Soft floor covering for an open jewellery drawer. Bracelets and watches lie on it, and all its visible edges must look finished.

- The drawer is 119 x 114.2 mm inside, between velvet walls.
- Its floor is flat bare board, 27 mm below the rim; at least 22 mm must stay free above the covering.
- A stiff card, 117 x 112.2 x 1 mm, lies centrally inside the covering and keeps it flat.
- Jewellery weighs up to 300 g.
- The covering must not scratch metal or stones.
- 50,000 a year.

Velvet 0.5 mm thick is soft enough for watches and stones. It is die-cut flat, then glued over the card by hand.

The cloth covers the top and wraps all four edges. It is drawn with a 1 mm outer radius, which makes the pad 119 x 114.2 mm, the full inside of the drawer. Glued tight over the card's square edges, the pad measures 118 x 113.2 mm and drops in with a gap of 0.5 mm at each wall. The cloth is turned in to 16 mm from each edge. This keeps the raw edge underneath, with enough width to glue.

The turned-in flaps are mitred at 45 degrees so that they do not overlap, with a gap of 0.3 mm between them. Folded edges that stop even 0.2 mm short of the card's corners leave these bare, which does not look finished. So at one end each flap runs on round the card's corner and is tucked 1.5 mm under the next flap, which ends on this velvet, where the pile hides the cut. The blank carries the tuck 1.9 mm past the corner, as the bend takes 0.4 mm, and only as high as the card's edge, so that nothing doubles underneath.

The tuck adds 0.5 mm of cloth. At both ends of an edge this would make the glued pad 119 mm long, with no gap left. At one end only, the pad measures 118.5 x 113.7 mm along its edges and keeps 0.25 mm at each wall there, settling a quarter of a degree askew. The middle of the underside stays bare. The finished pad is 2 mm thick and leaves 25 mm below the rim.

The part in CadQuery (millimetres):

```python
"""Liner."""

import cadquery as cq

DRAWER_L = 127
DRAWER_W = 122.2
CLOTH = 0.5
FOLD_R = 2 * CLOTH  # velvet creases tight on the boards' square edges, and is folded round here
SEAM = 0.2
TUCK = 1.5  # of each flap, round one corner of the card and under the next flap
TUCK_PLAY = 0.05  # drawn between the tuck and the fold that covers it, as they are separate cloth
BOARD = 3
CARD = 1
TURN_IN = 15
RIM = BOARD + 2 * CLOTH
INNER_L, INNER_W = DRAWER_L - 2 * RIM, DRAWER_W - 2 * RIM
LINER_T = CARD + 2 * CLOTH


def liner_hem(length):
    """One edge of the liner, at x = 0, folded under the card and mitred, over the tuck of its neighbour."""
    half = length / 2 - FOLD_R - SEAM
    hem = (
        cq.Workplane("XZ")
        .center(-TURN_IN, LINER_T / 2)
        .slot2D(2 * TURN_IN, LINER_T)
        .slot2D(2 * (TURN_IN - CLOTH), CARD)
        .extrude(half + 2 * SEAM, both=True)  # just past the card's corners, where the tucks begin
    )
    mitre = (
        cq.Workplane("XY")
        .polyline([(FOLD_R, -half - 2 * FOLD_R), (FOLD_R, half + 2 * FOLD_R), (-FOLD_R - TURN_IN, half - TURN_IN),
                   (-FOLD_R - TURN_IN, TURN_IN - half)])
        .close()
        .extrude(LINER_T)
    )
    tuck_r = CARD / 2 - TUCK_PLAY  # it fills the hollow of the fold
    tuck = (
        cq.Workplane("XZ", origin=(-FOLD_R, half + FOLD_R, LINER_T / 2))
        .moveTo(0, -tuck_r)
        .threePointArc((tuck_r, 0), (0, tuck_r))
        .close()
        .extrude(FOLD_R - SEAM + TUCK)
    )
    return hem.intersect(mitre).union(tuck)


width = INNER_W

end, side = liner_hem(width), liner_hem(INNER_L)
end = end.translate((INNER_L / 2, 0, 0))
side = side.translate((width / 2, 0, 0))

liner = (
    cq.Workplane("XY")
    .workplane(offset=LINER_T)
    .rect(INNER_L - 2 * FOLD_R, width - 2 * FOLD_R)
    .extrude(-CLOTH)
)
for hem, angle in ((end, 0), (end, 180), (side, 90), (side, 270)):
    liner = liner.union(hem.rotate((0, 0, 0), (0, 0, 1), angle))

result = liner
```
